This is the deck of a small four-wheel robot. Datum: midway between the wheels, X forward, Y left. Four gearmotors, 12 wide, lie against its underside with axes at X ±42.5, each held by M2 screws at Y ±27.8, 9.35 either side of the axis. Each carries a wheel, centred at Y ±64.5. Screw heads on the axles turn up past the deck from Y ±46.2 outward. On top go a controller (M3 at −28.3/4.7, −28.3/32.6, 23.8/37.7, 22.5/−10.5), two drivers (M3, 13.3 x 18.5, centred at 0/−29.6 and 26.9/−29.6) and a 41 x 75 cell holder (M3 at −65/0 and −45/0). A servo, 22.5 x 12, drops in at 60.5/0 with screws 28 apart, and a rocker, 8.3 x 13.3, at −23.3/−27.5; it grips 2.7 to 3.6 mm. Two supply leads, 1.4 thick, go down from the cell holder at −66.5/−41.5 and come up at 20.3/−20.4. Motor leads come up beside the drivers. Load: 4 N mid-deck, indoors. Make 2,000 a year.

Nearly everything asked for is a hole in a flat sheet, so I laser-cut it: no tool at 2,000 a year, and a hole can move without cost. Cast acrylic insulates the boards' solder joints. At 3 mm it suits the rocker's grip, but cast sheet sold as 3 mm may measure 2.3 to 3.7 mm, so the order must ask for 2.7 to 3.6 mm, with any masking paper that stays on. The payload gives 4 x 85 / 4 = 85 N mm between the axles, under 1 MPa on the 67 mm of width left beside the rocker, and a sag of about 0.1 mm. The motors are stubs clamped to the deck, so it also bends across, from wheel to wheel: 4 x 129 / 4 = 129 N mm, still under 1 MPa on the 121 mm of length left along the centreline, and about 0.15 mm more sag.

The outline runs from X −76, just behind the cell holder, to X 79, which leaves 4.5 mm ahead of the servo's front screw. Its sides lie at Y ±45, so the axles' screw heads pass with 1.2 mm to spare; between the wheels it narrows to 84 mm. M3 holes are 3.2 mm and M2 holes 2.2 mm. A slot 49 x 3 mm at Y −14.8 brings the motor leads up beside the drivers. The place given for the supply leads, 20.3/−20.4, is also one of the second driver's M3 holes: two of 1.4 mm in 3.2 mm leave no room for its screw. So I ask the wiring's designer to lead them, before the kit is made, up the 49 mm slot instead, between X −15 and 10, where the motor leads leave it free. One behind the other along the slot, they lie 1.4 mm wide in its 3 mm, and the plate needs no new hole. Further slots and holes at the nose take sensors and ties.

CAD program (CadQuery, mm):

```python
"""Base plate."""

import cadquery as cq

WHEELBASE = 85
SHEET = 3
M2_CLEAR = 2.2
M3_CLEAR = 3.2
PLATE_REAR, PLATE_NOSE = -76, 79
PLATE_W, WAIST_W = 90, 84
WAIST_REAR, WAIST_FRONT, WAIST_RAMP = -19, 18, 7
REAR_CUT, NOSE_CUT = (8.5, 6), (13.5, 13)
PLATE_CORNER_R = 1.5
CORNER_HOLE_X, CORNER_HOLE_Y = (-66.5, 64), 41.5
UNO_AT, UNO_HOLES = (-28.3, 4.7), [(0, 0), (0, 27.94), (52.07, 33.02), (50.8, -15.24)]  # Arduino Uno R3
DRIVER_X, DRIVER_Y, DRIVER_PITCH = (0, 26.9), -29.6, (13.3, 18.5)
BOARD_HOLE_D, BOARD_HOLES = 2.6, [(20.8, 23.2), (-22.2, -3.7)]
SPARE_HOLES = [(-29.6, 22.3), (-66.5, -14)]
NOSE_PAIRS = [(60.7, 16.3), (75.5, 7)]
SLOT_W, SLOT_R = 3, 1
LONG_SLOT_Y, LONG_SLOTS = -14.8, [(-3.5, 49), (41.7, 6)]  # the first takes the motor leads and has room, from X -15 to 10, for the supply leads
NOSE_SLOT_AT, NOSE_SLOT_L = (75.5, 19.5), 18
TIE_SLOT_AT, TIE_SLOT = (58.5, 33), (4, 6)
SERVO_X, SERVO_WINDOW, SERVO_PITCH, SERVO_HOLE_D = 60.5, (23, 12.5), 28, 2.4  # SG90 micro servo
SWITCH_AT, SWITCH_CUTOUT = (-23.3, -27.5), (8.5, 13.5)  # KCD11 rocker
CLAMP_Y = 27.8
CLAMP_PITCH = 18.7
HOLDER_X = -55
BAY_PITCH = 20


def both_sides(points):
    return [(x, side * y) for x, y in points for side in (1, -1)]


def pair(x, pitch):
    return [x - pitch / 2, x + pitch / 2]


def rounded_slots(points, length, width):
    return cq.Workplane("XY").pushPoints(points).rect(length, width).extrude(SHEET).edges("|Z").fillet(SLOT_R)


edge, waist = PLATE_W / 2, WAIST_W / 2
left = [(PLATE_REAR, edge - REAR_CUT[1]), (PLATE_REAR + REAR_CUT[0], edge), (WAIST_REAR - WAIST_RAMP, edge), (WAIST_REAR, waist),
        (WAIST_FRONT, waist), (WAIST_FRONT + WAIST_RAMP, edge), (PLATE_NOSE - NOSE_CUT[0], edge), (PLATE_NOSE, edge - NOSE_CUT[1])]

m3_holes = both_sides([(x, CORNER_HOLE_Y) for x in CORNER_HOLE_X] + NOSE_PAIRS) + SPARE_HOLES
m3_holes += [(UNO_AT[0] + x, UNO_AT[1] + y) for x, y in UNO_HOLES]
m3_holes += [(x, y) for centre in DRIVER_X for x in pair(centre, DRIVER_PITCH[0]) for y in pair(DRIVER_Y, DRIVER_PITCH[1])]
m3_holes += [(x, 0) for x in pair(HOLDER_X, BAY_PITCH)]
clamp_holes = both_sides([(x, CLAMP_Y) for axle in pair(0, WHEELBASE) for x in pair(axle, CLAMP_PITCH)])

plate = (
    cq.Workplane("XY")
    .polyline([(x, -y) for x, y in left] + left[::-1])
    .close()
    .extrude(SHEET)
    .edges("|Z")
    .fillet(PLATE_CORNER_R)
    .faces(">Z")
    .workplane(origin=(0, 0, SHEET))
    .pushPoints(m3_holes)
    .hole(M3_CLEAR)
    .pushPoints(BOARD_HOLES)
    .hole(BOARD_HOLE_D)
    .pushPoints(clamp_holes)
    .hole(M2_CLEAR)
    .pushPoints([(x, 0) for x in pair(SERVO_X, SERVO_PITCH)])
    .hole(SERVO_HOLE_D)
    .pushPoints([(SERVO_X, 0)])
    .rect(*SERVO_WINDOW)
    .cutThruAll()
    .pushPoints([SWITCH_AT])
    .rect(*SWITCH_CUTOUT)
    .cutThruAll()
)
for x, length in LONG_SLOTS:
    plate = plate.cut(rounded_slots([(x, LONG_SLOT_Y)], length, SLOT_W))
plate = plate.cut(rounded_slots(both_sides([NOSE_SLOT_AT]), SLOT_W, NOSE_SLOT_L))
plate = plate.cut(rounded_slots(both_sides([TIE_SLOT_AT]), *TIE_SLOT))

result = plate
```
